A pool cleaner's outlet tube rises through the roof where a fixed rear cap meets a hinged lid. Water leaking in round the tube would bypass the filter, so the gap must be closed. Suction is about 1 kPa.

Datum: the tube's axis, and the height where its straight part ends.
- Tube: 60.6 mm across at the datum, 60.8 mm at 9 mm below.
- Rear cap: a notch of 32.4 mm radius round the rear; its edge lies from about 2 mm below to 1 mm above. The cap ends 7 mm behind the axis.
- Lid: closes from above over the front. Its underside is 0.4 mm below the datum at the middle and 1.7 mm below at 33 mm to each side. Its opening lies 36 mm from the axis at 60° to each side of straight ahead, 34 mm at 90°, and 32 mm straight ahead. The lid ends 5.6 mm behind the axis, about 1.4 mm short of the cap. Its hinge line runs across, 5 mm ahead of the axis and 9 mm below the datum, and it opens by 100°.
- A filter basket is lifted out past the tube, 33 mm ahead of the axis.
- With the lid open, the tube is twisted 25° and drawn out with the seal on it.

30,000 a year, in chlorinated water and sun.

The seal rides on the tube, so it is one EPDM ring, which stands chlorine and sun. Its bore is 0.4 mm smaller in radius than the tube, and stretch alone holds it. It is 9 mm high. Its outside bulges to 32.4 mm radius, and stretching adds about 0.35 mm, which presses it into the cap's notch.

The lid comes down from above, so toward the front the ring carries a wing of 38 mm radius. Its top follows the lid's underside and stands 0.2 mm proud, so closing the lid squeezes it. The wing overlaps the lid's opening by about 2 mm at its ends.

The wing spans 120°. After the 25° twist its end is still 3 mm ahead of the axis, clear of the cap. It is cut straight at 32.5 mm ahead, which leaves the basket 0.5 mm as moulded and only about 0.1 mm once the ring is stretched, so the basket rubs unless it is held a little forward. There the lid's edge overlaps the wing by only 0.5 mm, a likely place for a leak.

The sides are worse: a plain ring with this wing doesn't close the gap. From the wing's ends at 60° to the cap at about 100°, such a ring, once stretched, reaches 32.75 mm and the lid's opening lies at 36 to 33.5 mm, which leaves a slit 3.2 to 0.7 mm wide on each side. Together they are about 90 mm²; at 1 kPa, so 1.4 m/s and a flow coefficient of 0.6, they let in some 4.6 litres a minute past the filter. A wing long enough to reach the cap would be turned under it by the twist. A lip on the lid won't do either: the open lid stands astride the tube with its edge all but touching the ring, and each opening would drive such a lip up to 3.5 mm into the ring.

So the ring itself has a soft lip on each side, from the wing's end to 102°, just short of the cap. It is 0.8 mm thick, its top lies 1 mm below the datum, low enough to join the wing's end, and once stretched it reaches 0.5 mm past the lid's edge: to 36.5 mm from the axis at 60° and 34 mm at 100°. Along the lips the ring is cut back to 31 mm radius over its whole height. Stretched to 31.4 mm, and with a lip folded against it, it measures 32.2 mm, so it still turns and lifts within the cap's notch. The open lid bends the lips' rear ends down, which leads one of them into the notch as the tube is twisted; only its last millimetre, where it joins the full ring, is pinched there. First mouldings must show that the twist doesn't tear the lips, and that they spring back and meet the lid's edge each time it shuts.

The open lid also stands over the tube, which can then be twisted but not drawn out: as drawn, the lid must first come off its hinge. The seam between lid and cap, further out, is beyond this ring and needs a seal of its own.

The model, in CadQuery:

```python
"""Gasket for the outlet tube (the diverter). A band fills the cap's notch, and a wing lies under the front of the lid's opening; between them a thin lip on each side meets the lid's edge. The tube's axis is the z axis, x points forward, and the datum's height is z = 246."""

import math
import cadquery as cq

WALL = 2.4
PLAY = 0.3
PUMP_X = 50
CANOPY_TOP, CROWN_X, CROWN_R = 248, 80, (1300, 420)
LID_NOTCH_X, LID_NOTCH_R, CAP_NOTCH_R = 53.6, 34.2, 32.3
NOTCH_LIP_X = 82
DECK_Z = 125.5
DIVERTER_Z = DECK_Z + 2 * WALL - PLAY
DIVERTER_R = 31.7
HOOD_R, HOOD_Z = 30.3, 246
GASKET_Z, GASKET_WING_Z, GASKET_WING_R, GASKET_WING_ANGLE = 237, 242, 38, 120
SIDE_LIP_TOP, SIDE_LIP_T, SIDE_LIP_ROOT_R, SIDE_LIP_END = 245, 0.8, 31, 102  # the last is the angle at which the lips end, just short of the cap


def oblong(u0, u1, v0, v1):
    return [(u0, v0), (u1, v0), (u1, v1), (u0, v1)]


def turned(corners, angle=360.0, middle=0.0):
    """A profile (radius, z) revolved about the z axis, through an angle centred on middle."""
    return (
        cq.Workplane("XZ")
        .polyline(corners).close()
        .revolve(angle, (0, 0), (0, 1))
        .rotate((0, 0, 0), (0, 0, 1), middle - angle / 2)
    )


def crown(inset):
    """The canopy's crown, arched both lengthwise and crosswise."""
    lengthwise, crosswise = CROWN_R[0] - inset, CROWN_R[1] - inset
    sag = crosswise - math.sqrt(crosswise ** 2 - 120 ** 2)
    return (
        cq.Workplane("YZ")
        .moveTo(-120, lengthwise - sag)
        .threePointArc((0, lengthwise), (120, lengthwise - sag))
        .lineTo(120, lengthwise - 120)
        .lineTo(-120, lengthwise - 120)
        .close()
        .revolve(20, (0, 0), (1, 0))
        .rotate((0, 0, 0), (0, 1, 0), -8)
        .translate((CROWN_X, 0, CANOPY_TOP - CROWN_R[0]))
    )


def diverter_radius(z):
    return DIVERTER_R + (HOOD_R - DIVERTER_R) * (z - DIVERTER_Z) / (HOOD_Z - DIVERTER_Z)


def bore(z):
    return diverter_radius(z) - 0.4  # stretched over the tube


def beside_wing(radius, z0, z1):
    """The sectors between the wing and the lips' ends, one on each side."""
    angle = SIDE_LIP_END - GASKET_WING_ANGLE / 2
    middle = (SIDE_LIP_END + GASKET_WING_ANGLE / 2) / 2
    return [turned(oblong(radius, GASKET_WING_R, z0, z1), angle, s * middle) for s in (-1, 1)]


lid_reach = cq.Workplane("XY", origin=(LID_NOTCH_X - PUMP_X, 0, 0)).circle(LID_NOTCH_R + 0.2).extrude(HOOD_Z)  # once stretched, 0.5 past the lid's edge

gasket = turned([
    (bore(GASKET_Z), GASKET_Z),
    (DIVERTER_R, GASKET_Z),
    (CAP_NOTCH_R + 0.1, GASKET_WING_Z),
    (CAP_NOTCH_R + 0.05, HOOD_Z - 0.6),
    (DIVERTER_R, HOOD_Z),
    (bore(HOOD_Z), HOOD_Z),
])
for room in beside_wing(SIDE_LIP_ROOT_R, GASKET_Z - 1, HOOD_Z + 1):  # room for the lips to fold within the cap's notch
    gasket = gasket.cut(room)

wing = turned(oblong(DIVERTER_R, GASKET_WING_R, GASKET_WING_Z, HOOD_Z + 1), GASKET_WING_ANGLE)
gasket = gasket.union(wing.intersect(crown(WALL).translate((-PUMP_X, 0, 0.2))))

for lip in beside_wing(SIDE_LIP_ROOT_R - 0.5, SIDE_LIP_TOP - SIDE_LIP_T, SIDE_LIP_TOP):
    gasket = gasket.union(lip.intersect(lid_reach))

basket = (
    cq.Workplane("XY", origin=(NOTCH_LIP_X + 0.5 - PUMP_X, 0, GASKET_Z))
    .box(20, 80, HOOD_Z + 2 - GASKET_Z, centered=(False, True, False))
)
gasket = gasket.cut(basket)  # the basket passes

result = gasket
```
